Please design the wall of a round pedestal for a large robot arm. It joins two steel rings.

The lower ring lies on the floor. It is 20 mm thick, 1250 mm outside and 1000 inside, with eight M20 anchors on a 1190 mm circle that need a socket spanner from above. The upper ring is 28 mm thick, 1050 outside and 800 inside. The robot's bolts pull on it at a 940 mm circle. From floor to the upper ring's top is 250 mm.

The wall carries 13 kN of weight, an overturning moment of 26 kNm in a hard stop, and 12 kNm of twist. Cables hang in a loop inside, so the middle stays open. The hall is wet and dusty. We build 40 a year.

The height follows from the rings: 250 − 20 − 28 = 202 mm. A plain tube joins them with no corners and leaves the inside free for the cables.

No stock tube is needed. A strip of S235, 202 mm wide and about 3255 long, is laser-cut, rolled and welded at one seam.

The outside diameter is 1044 mm. That leaves a 3 mm ledge under the upper ring's edge for a light sealing run before painting. It also puts the wall's middle only 48 mm outside the robot's bolts, so the ring bends little. The anchors stand 73 mm clear of the wall, enough for a socket.

The sealing run can't hold the upper ring: a 3 mm fillet has a throat of only 2 mm. The weld that holds it is a fillet of 5 mm throat all round the inside, where the ring reaches 114 mm inward from the wall and the bolts' pull tries to open the joint. The torch reaches it through the lower ring's bore.

Strength doesn't set the 8 mm wall. The overturning moment gives 26,000,000 / 6,740,000 = 4 MPa. The thickness is there for welding to plates of 20 and 28 mm, where a thin sheet would pull out of shape.

CAD program (build123d, mm):

```python
"""Pedestal drum. z = 0 is its lower edge, on top of the lower ring and 20 mm above the floor."""

import math
from build123d import *

PEDESTAL_HEIGHT = 250
FLOOR_FLANGE_T = 20
DRUM_D, DRUM_WALL = 1044, 8
TOP_RING_T = 28


def spin(profile, at=Plane.XY, mode=Mode.ADD, blend=None, arc=360):
    """Revolves the points (radius, height) about the plane's normal. blend: {index of a corner: its radius}."""
    face = Face(Wire.make_polygon([Vector(p) for p in profile]))
    for k, r in (blend or {}).items():
        face = face.fillet_2d(r, [face.vertices().sort_by_distance((*profile[k], 0))[0]])
    return revolve(Plane(at.origin, x_dir=at.x_dir, z_dir=-at.y_dir) * face, Axis(at.origin, at.z_dir), arc, mode=mode)


def barrel(d, start, end, at=Plane.XY, mode=Mode.ADD, bore=0, draft=0):
    """A cylinder or ring along the plane's normal, which narrows from start to end by its draft."""
    less = abs(end - start) * math.tan(math.radians(draft))
    return spin([(bore / 2, start), (d / 2, start), (d / 2 - less, end), (bore / 2, end)], at, mode)


DRUM_H = PEDESTAL_HEIGHT - FLOOR_FLANGE_T - TOP_RING_T

with BuildPart() as drum:
    barrel(DRUM_D, 0, DRUM_H, bore=DRUM_D - 2 * DRUM_WALL)

result = drum.part
```
